It joins a ball nut to a hollow rod inside an electric cylinder and keeps both from turning. Datum: the nut flange's front face, z forward.

- Nut: body 27.97 mm, reaching z 28; four M5 screws on a 38 mm circle at the diagonals, entering 10 mm. Its flange has two spare 5.5 mm holes on the same circle, at left and right, open for air.
- Rod: shoulder at z 54, thread M27 × 1.5 behind it, then a 24.97 mm nose back to z 31.5. It must be locked.
- Barrel: bore 50 mm, with opposed horizontal keyways 8.5 mm wide to radius 27.8 mm.
- Bought: two guide rings 50 × 47 × 8 mm; a magnet ring 49 × 44 × 4 mm.
- Keys: two, 8.03 × 26 mm with round ends, 5.3 mm high.
- A stop ring, 36 × 42 mm, meets the front face and must not touch the magnet.
- Air passes through, and into the rod.
- Loads: 5 kN either way; 80 N m, possibly on one key.

Nut and rod must be coaxial, so the 28 mm nut seat, the 25 mm rod pilot and the ring grooves are turned in one chucking. 6061-T6 keeps the moving mass low. The nut's flange pushes directly on the rear face, so the M5 screws carry thrust only when the rod pulls.

The body is 49.4 mm across and never touches the bore; the guide rings do, in grooves starting at z 2 and 38. Between them, two milled seats hold the keys. One key alone at 80 N m presses its seat with about 92 MPa.

At the front a 43.9 mm neck, 6.5 mm long, carries the magnet. The magnet ends 2.5 mm behind the face that meets the stop ring.

Two 4 mm holes run through for air, and 3 mm cross holes at z 29 join them to the rod's inside, just ahead of the nut. An M5 set screw at z 34.5 bears on the rod's plain nose.

The model, in CadQuery:

```python
"""Piston."""

from math import cos, radians, sin, tan
import cadquery as cq

EDGE = 0.5  # edge break and lead-in
SEAM = 0.3  # small edge break
PITCH = {4: 0.7, 5: 0.8, 6: 1}
POINT = 140  # carbide drills
VENT_D = 3
NUT_D = 28
NUT_PCD = 38
PISTON_D, PISTON_L, NUT_SEAT_L, ROD_PILOT, ROD_PILOT_END, PISTON_RELIEF = 49.4, 54, 31, 25, 38, 3
RING_GROOVE = 47
RING_W = 8
RING_Z = (2, 38)
NECK_D = 43.9
NECK_L = 6.5
GUIDE_L = 26
GUIDE_W = 8
GUIDE_H = 5.3
GUIDE_Z = 24
GUIDE_FLOOR = 22
AIR_D, AIR_MOUTH, AIR_MOUTH_L = 4, 5, 9
VENT_Z, ROD_LOCK_Z, NUT_THREAD = 29, 34.5, 12
ROD_THREAD = 27
PISTON_RELIEF_D = ROD_THREAD + 0.5


def polar(r, angles):
    return [(r * cos(radians(a)), r * sin(radians(a))) for a in angles]


DIAGONALS = (45, 135, 225, 315)
NUT_SCREWS = polar(NUT_PCD / 2, DIAGONALS)
AIR_HOLES = polar(NUT_PCD / 2, (0, 180))  # in line with the two spare holes of the nut's flange


def revolved(points):
    """A round piece about Z: (diameter, z) points."""
    return cq.Workplane("XZ").polyline([(d / 2, z) for d, z in points]).close().revolve(360, (0, 0), (0, 1))


def cone(d):
    """Length of a drill's point."""
    return d / 2 / tan(radians(POINT / 2))


def core_depth(d, depth):
    """A blind thread is drilled three pitches deeper."""
    return depth + 3 * PITCH[d]


def hole(steps, lead=SEAM):
    """A stepped hole that runs from its mouth toward +z: (diameter, depth) steps."""
    points, top = [(0, 0), (steps[0][0] + 2 * lead, 0)], lead
    for d, depth in steps:
        points += [(d, top), (d, depth)]
        top = depth
    return revolved(list(dict.fromkeys(points)) + [(0, top + cone(d))])


def tapped(d, depth):
    return hole([(d, depth), (d - PITCH[d], core_depth(d, depth))])


def on_rear(tool, points):
    return cq.Workplane("XY").pushPoints(points).eachpoint(lambda loc: tool.val().moved(loc))


neck, relief = PISTON_L - NECK_L, ROD_PILOT_END + PISTON_RELIEF
piston = revolved([
    (NUT_D + 2 * EDGE, 0), (PISTON_D - 2 * EDGE, 0), (PISTON_D, EDGE), (PISTON_D, neck - EDGE), (PISTON_D - 2 * EDGE, neck), (NECK_D, neck),
    (NECK_D, PISTON_L - SEAM), (NECK_D - 2 * SEAM, PISTON_L), (ROD_THREAD + 2 * SEAM, PISTON_L), (ROD_THREAD, PISTON_L - SEAM), (ROD_THREAD, relief),
    (PISTON_RELIEF_D, relief), (PISTON_RELIEF_D, ROD_PILOT_END), (ROD_PILOT, ROD_PILOT_END), (ROD_PILOT, NUT_SEAT_L),
    (NUT_D, NUT_SEAT_L), (NUT_D, EDGE)])

for z in RING_Z:
    piston = piston.cut(
        cq.Workplane("XY", origin=(0, 0, z)).circle(PISTON_D / 2).circle(RING_GROOVE / 2).extrude(RING_W)
    )

guide = cq.Workplane("YZ", origin=(GUIDE_FLOOR, 0, GUIDE_Z)).slot2D(GUIDE_L, GUIDE_W, 90).extrude(GUIDE_H)
piston = piston.cut(guide).cut(guide.mirror("YZ"))

piston = piston.cut(on_rear(tapped(5, NUT_THREAD), NUT_SCREWS))

# air passes from one side of the piston to the other
piston = piston.cut(on_rear(hole([(AIR_MOUTH, AIR_MOUTH_L)], lead=0), AIR_HOLES))
piston = piston.cut(cq.Workplane("XY").pushPoints(AIR_HOLES).circle(AIR_D / 2).extrude(PISTON_L))

# the rod's inside breathes into those two holes
piston = piston.cut(
    cq.Workplane("YZ", origin=(0, 0, VENT_Z)).circle(VENT_D / 2).extrude(GUIDE_FLOOR, both=True)
)

# M5 set screw that locks the rod
piston = piston.cut(cq.Workplane("XZ", origin=(0, 0, ROD_LOCK_Z)).circle(5 / 2).extrude(PISTON_D / 2))

result = piston
```
